- First driven gear of a robot's tool rotation; it turns a long hollow shaft.
- Datum: the rear face of the gear housing, distances inward.
- Pinion: module 2, 40 teeth, 20°, centre distance 100 mm, its teeth from 22 to 40 mm.
- Rear bearing 6003 (17 mm bore) from 8 to 18 mm.
- Front bearing 61907 (35 mm bore) from 44 to 54 mm. Beyond 56 mm the room is 33 mm across.
- The hollow shaft begins at 70.5 mm, with a 25 mm long socket for a 19 mm spline: module 1, 17 teeth, 25°. It must slide off for service.
- Torque 28 N m peak, both ways, at 2,000 rpm.
- Grease; the maker can't grind gear flanks.
- 100 a year.

The centre distance gives 60 teeth, 124 mm over their tips. Gear, two bearing seats and a spline all share one short axis, so I make them one piece, 87 mm long. A separate shaft would need a key and another fit under the gear.

From the rear come a 17 mm journal, the 18 mm wide gear, a 35 mm journal and the 19 mm spline. The teeth thus run between their two bearings.

The spline is shaped, not hobbed. The 35 mm journal stands 16 mm behind the spline's teeth and 10.25 mm above their roots. At that height a usual 50 mm hob reaches √(10.25 × 39.75) = 20 mm past its centre, and would cut into the bearing seat. The shaping cutter needs only somewhere to run out: a neck 14.4 mm across and 15 mm long behind the teeth. That is the weakest section. At 28 N m its shear stress is 28,000 / 586 = 48 MPa, which 16MnCr5 carries easily.

The piece is turned, the gear is hobbed and the spline shaped, all is case-hardened, and then only the bearing seats are ground. The hollow shaft simply slides off the spline.

CAD program (CadQuery, mm):

```python
"""Axis 6 gear."""

import math
import cadquery as cq

LEAD = 1
EDGE = 0.5
TIGHT = 0.01
BACKLASH = 0.05
B6003 = (17, 35, 10)
B61907 = (35, 55, 10)
SPLINE_ANGLE = 25
SPLINE_LENGTH = 25
SPLINE_PLAY = 0.06
SPLINE_NECK = 4.6
HOB_ROOM = 15
CASE_WALL = 18
WRIST_MODULE = 2
WRIST_FACE = 18
WRIST_PAIRS = {4: (74, 26, 66), 5: (66, 34, 44), 6: (60, 40, 22)}
GEAR6_JOURNAL = CASE_WALL - B6003[2]
GEAR6_END = WRIST_PAIRS[5][2] + B61907[2]
INNER_SHAFT = 25
SHAFT_WALL = 4
INNER_SPLINE, GEAR6_TIP = INNER_SHAFT - 2 * SHAFT_WALL + 2, GEAR6_END + LEAD + HOB_ROOM + SPLINE_LENGTH


def disc(d, z0, z1):
    return cq.Workplane("XY", origin=(0, 0, z0)).circle(d / 2).extrude(z1 - z0)


def step(d, z0, z1, ends):
    """One step of the shaft, chamfered around the chosen end faces."""
    return disc(d, z0, z1).faces(ends).edges().chamfer(EDGE)


def teeth(module, count, z0, z1, pressure=20, addendum=1, dedendum=1.25, backlash=BACKLASH):
    """A spur gear from z0 to z1, with a tooth on +x."""
    pitch = module * count / 2
    base, tip, root = pitch * math.cos(math.radians(pressure)), pitch + addendum * module, pitch - dedendum * module
    foot = max(base, root)
    middle = (foot + tip) / 2

    def point(r, tooth, side, like=None):
        roll = [math.acos(base / q) for q in (pitch, like or r)]
        half = (math.pi * module / 2 - backlash) / (2 * pitch) + math.tan(roll[0]) - roll[0] - math.tan(roll[1]) + roll[1]
        angle = 2 * math.pi * tooth / count + side * half
        return r * math.cos(angle), r * math.sin(angle)

    outline = cq.Workplane("XY", origin=(0, 0, z0)).moveTo(*point(foot, 0, -1))
    for k in range(count):
        outline = (
            outline.threePointArc(point(middle, k, -1), point(tip, k, -1))
            .lineTo(*point(tip, k, 1))
            .threePointArc(point(middle, k, 1), point(foot, k, 1))
        )
        if root < base:
            outline = outline.lineTo(*point(root, k, 1, base)).lineTo(*point(root, k + 1, -1, base))
        if k < count - 1:
            outline = outline.lineTo(*point(foot, k + 1, -1))
    return outline.close().extrude(z1 - z0)


count, _, z0 = WRIST_PAIRS[6]
z1, journal = z0 + WRIST_FACE, WRIST_PAIRS[5][2]
root = GEAR6_TIP - SPLINE_LENGTH

blank = (
    step(B6003[0] + TIGHT, GEAR6_JOURNAL, CASE_WALL, "<Z")
    .union(step(22, CASE_WALL, z0, "<Z"))
    .union(step(WRIST_MODULE * (count + 2), z0, z1, "|Z"))
    .union(step(42, z1, journal, ">Z"))
    .union(step(B61907[0] + TIGHT, journal, GEAR6_END, ">Z"))
    .union(step(INNER_SPLINE, GEAR6_END, GEAR6_TIP, ">Z"))
)

gear = blank.cut(disc(WRIST_MODULE * (count + 4), z0, z1).cut(teeth(WRIST_MODULE, count, z0, z1)))

# Teeth on the end of the shaft, and behind them a neck for the cutter to run out.
spline = teeth(1, INNER_SPLINE - 2, root, GEAR6_TIP, SPLINE_ANGLE, 1.1, backlash=SPLINE_PLAY)
neck = disc(INNER_SPLINE - SPLINE_NECK, root - HOB_ROOM, root)
gear = (
    gear.cut(disc(INNER_SPLINE + 2, root, GEAR6_TIP).cut(spline))
    .cut(disc(INNER_SPLINE + 2, root - HOB_ROOM, root).cut(neck))
)

result = gear
```
